A stepper with a 16-tooth AT3 pulley must turn a spindle at 4.5:1 through a belt 16 wide. We need the large pulley. Depths run forward from the body's rear face; minus is behind it.

The spindle offers a 22.99 seat from −16 to −6 with two flats, 10.8 from the axis and centred at −12.4, at 0° and 90°, counted anticlockwise as seen from behind. In front of the seat two lock nuts, 38 across, fill −6 to 8. The belt's middle runs at −1.25. The cover's inner face is at −17 and the body's wall at 8.

A light beam parallel to the axis, 29.5 from it, must get through once a turn, at 118° on the same scale as the flats. The arms that hold its lamp and receiver leave −10.5 to 8 free and reach in to radius 26.

Peak torque is 12.15 N m. Play between belt and pulley should stay under 0.1°. The pulley has to pull off rearward, together with the arms' holder once that is unscrewed.

4.5 × 16 gives 72 teeth, and at 3 pitch an outside diameter of 68.4. Aluminium 6061-T6 keeps the turning mass low. The blank is turned, and a topping hob cuts the teeth, finishes their tips and rounds the gaps' edges to 0.2. The gaps are only 0.04 wider than the belt's teeth: 0.04 / 34.4 is 0.07° of play.

The nuts stand where the belt must run, so the pulley is hollowed to 40 across, 13 deep, and sits over them with 1 to spare round their rims; its floor stops against the rear nut at −6. The toothed face is 16.5 wide, from −9.5 to 7, which leaves 1 to each sensor arm and to the body's wall.

Behind the teeth a 46 hub reaches back to −16; it passes 3 inside the arms. Two M5 set screws in it press on the flats. Each takes about half of 12.15 / 0.0108 = 1.1 kN.

A 2.5 hole through the rim lets the light beam pass.

The part in CadQuery (millimetres):

```python
"""Spindle pulley. 72 hobbed AT3 teeth, hollowed to sit over the lock nuts; z = 0 is the hub's end and z runs forward, so angles counted from behind are negative here."""

import math
import cadquery as cq

LEAD_IN = 0.5
BELT_PITCH = 3
BELT_LAND = 0.2
TOOTH_TIP, TOOTH_H, TOOTH_ANGLE = 1.5, 1.1, 25
GAP_PLAY, GAP_EDGE_R = 0.04, 0.2  # the close gap of positioning drives
WHEEL_TEETH = 72
WHEEL_R = WHEEL_TEETH * BELT_PITCH / (2 * math.pi)
WHEEL_D = 2 * (WHEEL_R - BELT_LAND)
WHEEL_L = 23
WHEEL_FACE = 16.5
WHEEL_HUB_D, WHEEL_HUB_L, WHEEL_HOLLOW_D = 46, 10, 40
SET_SCREW_ANGLES, SET_SCREW_Z = (0, 90), 3.6  # the set screws of both pulleys go in with thread locker
WHEEL_BORE = 23
JAW_ANGLE = 62  # where the flats' 0° stands, seen from behind, when the hole meets the beam at 180°
BEAM_R, INDEX_HOLE_D = 29.5, 2.5
INDEX_ANGLE = 180 - JAW_ANGLE


def polar(r, angle):
    return r * math.cos(math.radians(angle)), r * math.sin(math.radians(angle))


def turned(*points):
    """A turned piece, from the (diameter, z) points of its half section."""
    return cq.Workplane("XZ").polyline([(d / 2, z) for d, z in points]).close().revolve(360, (0, 0, 0), (0, 1, 0))


def tooth_half_width(depth):
    """Of a belt tooth, that far below the land."""
    return TOOTH_TIP / 2 + (TOOTH_H - depth) * math.tan(math.radians(TOOTH_ANGLE))


def toothed(workplane, pitch_r, teeth):
    """Outline of an AT3 pulley, with a gap on the x axis."""
    land_r, root_r = pitch_r - BELT_LAND, pitch_r - BELT_LAND - TOOTH_H
    root, edge = (math.degrees((tooth_half_width(depth) + GAP_PLAY / 2) / pitch_r) for depth in (TOOTH_H, 0))
    step = 360 / teeth
    outline = workplane.moveTo(*polar(land_r, -edge))
    for i in range(teeth):
        a = i * step
        outline = (
            outline.lineTo(*polar(root_r, a - root))
            .lineTo(*polar(root_r, a + root))
            .lineTo(*polar(land_r, a + edge))
            .threePointArc(polar(land_r, a + step / 2), polar(land_r, a + step - edge))
        )
    return outline.close()


c, rim = LEAD_IN, WHEEL_L - WHEEL_FACE
pulley = (
    toothed(cq.Workplane("XY", origin=(0, 0, rim)), WHEEL_R, WHEEL_TEETH)
    .moveTo(*polar(BEAM_R, -INDEX_ANGLE))
    .circle(INDEX_HOLE_D / 2)
    .extrude(WHEEL_FACE)
    .edges("|Z")
    .filter(lambda e: math.hypot(e.Center().x, e.Center().y) > WHEEL_D / 2 - GAP_EDGE_R)
    .fillet(GAP_EDGE_R)
)
pulley = pulley.union(turned((0, 0), (WHEEL_HUB_D - 2 * c, 0), (WHEEL_HUB_D, c), (WHEEL_HUB_D, rim), (0, rim)))
pulley = pulley.cut(
    turned((0, 0), (WHEEL_BORE, 0), (WHEEL_BORE, WHEEL_HUB_L - c), (WHEEL_BORE + 2 * c, WHEEL_HUB_L), (WHEEL_HOLLOW_D, WHEEL_HUB_L), (WHEEL_HOLLOW_D, WHEEL_L - c),
           (WHEEL_HOLLOW_D + 2 * c, WHEEL_L), (0, WHEEL_L))
)
for a in SET_SCREW_ANGLES:
    across = cq.Plane(origin=(0, 0, SET_SCREW_Z), xDir=(0, 0, 1), normal=(*polar(1, -a), 0))
    pulley = pulley.cut(cq.Workplane(across).circle(5 / 2).extrude(WHEEL_HUB_D))

result = pulley
```
